This part is the plate-side half of a ball joint in a hanging robot arm; eight are fitted.

From the ball's centre, measured along the joint's axis toward the plate: the ball is hardened steel, 34 mm. A cap, 50 mm outside, holds it from the other side. The cap's own bore round the ball ends at 6 mm; behind that it has an internal M42 x 1 thread, and its rim ends at 19.5 mm. A 0.5 mm shim behind the rim is lapped to set the ball's play. The steel seat on the plate begins at 24 mm and has an M20 x 1 thread right through it, at least 13 mm deep.

The leg pushes with up to 5,500 N, and pulls as much through the cap. The rod swings up to 45 degrees from the axis on six of the eight, and up to 30 on the other two, which also see about 2,350 N across the rod. Motion is slow. The joint is put together first and then screwed into its seat; the six can be reached from behind through the plate, the other two only before their seats go on it. It is greased by hand, at long intervals.

The steel ball slides directly in this part, so it is phosphor bronze, turned from bar in one piece with its threads.

The cup has a radius of 17.03 mm, which gives the ball 0.06 mm on diameter. Its rim stands at 6.2 mm, 0.2 mm clear of the cap's bore, so that the shim alone sets the play. Pushing at 5,500 N along the axis loads about 700 mm² of cup at 8 MPa; with the rod at 45 degrees about 530 mm² faces the push, at 10 MPa.

Outside is the M42 x 1 thread for the cap, then a flange 50 mm across and 4 thick, with the shim on one face and the seat on the other. A rod at 45 degrees turns 3,890 N of its load sideways. On the two, 30 degrees of swing and the load across the rod give up to 4,790 N if both peaks meet. That, 24 mm above the seat, tips the flange with 115 N m; the stem needs about 16 kN of preload, on top of any pull, to keep the whole face shut. With the pull, 20 kN loads the stem's neck to 110 MPa, which the bronze bears.

The M20 x 1 stem is 11 mm long. A 10.2 mm hole runs through it to the cup and stores grease. Its end is broached to a 10 mm hexagon, for a key from behind. The two that the key can't reach through the plate are tightened with it before their seats are screwed on.

CAD program (FreeCAD, mm):

```python
"""Large ball socket."""

import math

import FreeCAD as App
import Part
from FreeCAD import Vector

BALL_PLAY = 0.06
SHOULDER = 24  # ball centre to the face of its seat
SOCKET_FLANGE, SOCKET_STEM = 4, 11


class LARGE:
    """Sizes of the arm's large legs; this part takes only those under "ball joint"."""
    # ball joint
    ball = 34
    housing, socket_top, socket_thread, socket_stem, socket_key = 50, 6, (42, 1), (20, 1), 10


def relief(thread):
    """Diameter and width of the run-out behind a male thread."""
    d, pitch = thread
    return d - 1.5 * pitch, 2 * pitch


def half_section(points):
    """A face to revolve about z, from (radius, z) points."""
    corners = [Vector(r, 0, z) for r, z in points]
    return Part.Face(Part.makePolygon(corners + corners[:1]))


def socket_profile(s):
    """The outside, from the rim of the cup to the end of the stem."""
    (d, pitch), (stem, fine) = s.socket_thread, s.socket_stem
    top, under, end = s.socket_top + 0.2, SHOULDER - SOCKET_FLANGE, SHOULDER + SOCKET_STEM
    (neck, width), (stem_neck, stem_width) = relief(s.socket_thread), relief(s.socket_stem)
    return [(d / 2 - pitch, top), (d / 2, top + pitch), (d / 2, under - width), (neck / 2, under - width), (neck / 2, under), (s.housing / 2, under), (s.housing / 2, SHOULDER),
            (stem_neck / 2, SHOULDER), (stem_neck / 2, SHOULDER + stem_width), (stem / 2, SHOULDER + stem_width), (stem / 2, end - fine), (stem / 2 - fine, end)]


def socket_hole(s):
    return s.socket_key + 0.2


s = LARGE

points = socket_profile(s)
end = points[-1][1]
part = half_section([(0, points[0][1]), *points, (0, end)]).revolve(Vector(0, 0, 0), Vector(0, 0, 1), 360)
part = part.cut(Part.makeSphere((s.ball + BALL_PLAY) / 2))
part = part.cut(Part.makeCylinder(socket_hole(s) / 2, end + 1))  # holds a store of grease

# hexagon for the key
corner = s.socket_key / 2 / math.cos(math.pi / 6)
hexagon = [Vector(corner * math.cos(i * math.pi / 3), corner * math.sin(i * math.pi / 3), end - s.socket_key) for i in range(6)]
key = Part.Face(Part.makePolygon(hexagon + hexagon[:1])).extrude(Vector(0, 0, s.socket_key + 1))
part = part.cut(key)

result = part
Part.show(result)
```
